The lower edge of a robot's debris blade runs close over concrete and scrapes through rubble. It needs a strip that takes the wear and can be changed in the field with hand tools.

- It lies on the front of the blade's sloping lip: 8 mm steel, about 117 mm from top to bottom.
- The lip has eight 13.5 mm holes for M12 bolts, 230 mm apart and centred, 30 mm above its lower end.
- End plates stand 1,744 mm apart.
- Push: 25 kN, nearly square to the strip when the blade is lowered. A stone may take all of it on 200 mm of width.
- The lip itself must not touch the ground until the strip is worn out.
- 30 a year, plus spares.

Ordinary plate would scrape away quickly on concrete, so I take wear steel of 450 HB. It is too hard to drill cheaply. The laser cuts outline and holes together, and the strip stays flat with no bends.

It is 100 mm wide: 60 mm lie on the lip, with the bolts in the middle of that lap, and 40 mm stand below it to be worn off. If a stone takes 25 kN on 200 mm of edge, the overhang sees 25,000 × 40 = 1.0 kN·m. At 12 mm thickness that is about 210 MPa, far below what this steel bears.

The length of 1,714 mm leaves 15 mm to each end plate, so the strip drops in without prying even when mud has packed the corners. Plain 13.5 mm holes match the lip's and take through bolts, so a damaged thread never costs more than a bolt and nut.

The model, in build123d:

```python
"""Wear edge. y = 0 is the lower end of the blade's lip and +y points down the slope; z = 0 lies on the lip's front."""

from build123d import *

CUT = Mode.SUBTRACT
CLEAR = {3: 3.4, 4: 4.5, 5: 5.5, 6: 6.6, 8: 9, 10: 11, 12: 13.5, 16: 17.5}  # ISO 273 medium
BLADE_W = 1760
BLADE_T = 8
EDGE_W, EDGE_T, EDGE_LAP, EDGE_BOLTS, EDGE_PITCH = 100, 12, 60, 8, 230


def holes(points, d):
    """Round holes in the open sketch."""
    with Locations(*points):
        Circle(d / 2, mode=CUT)


def edge_bolts():
    return [((k - (EDGE_BOLTS - 1) / 2) * EDGE_PITCH, -EDGE_LAP / 2) for k in range(EDGE_BOLTS)]


with BuildPart() as edge:
    with BuildSketch():
        with Locations((0, EDGE_W / 2 - EDGE_LAP)):
            Rectangle(BLADE_W - 2 * BLADE_T - 30, EDGE_W)
        holes(edge_bolts(), CLEAR[12])
    extrude(amount=EDGE_T)

result = edge.part
```
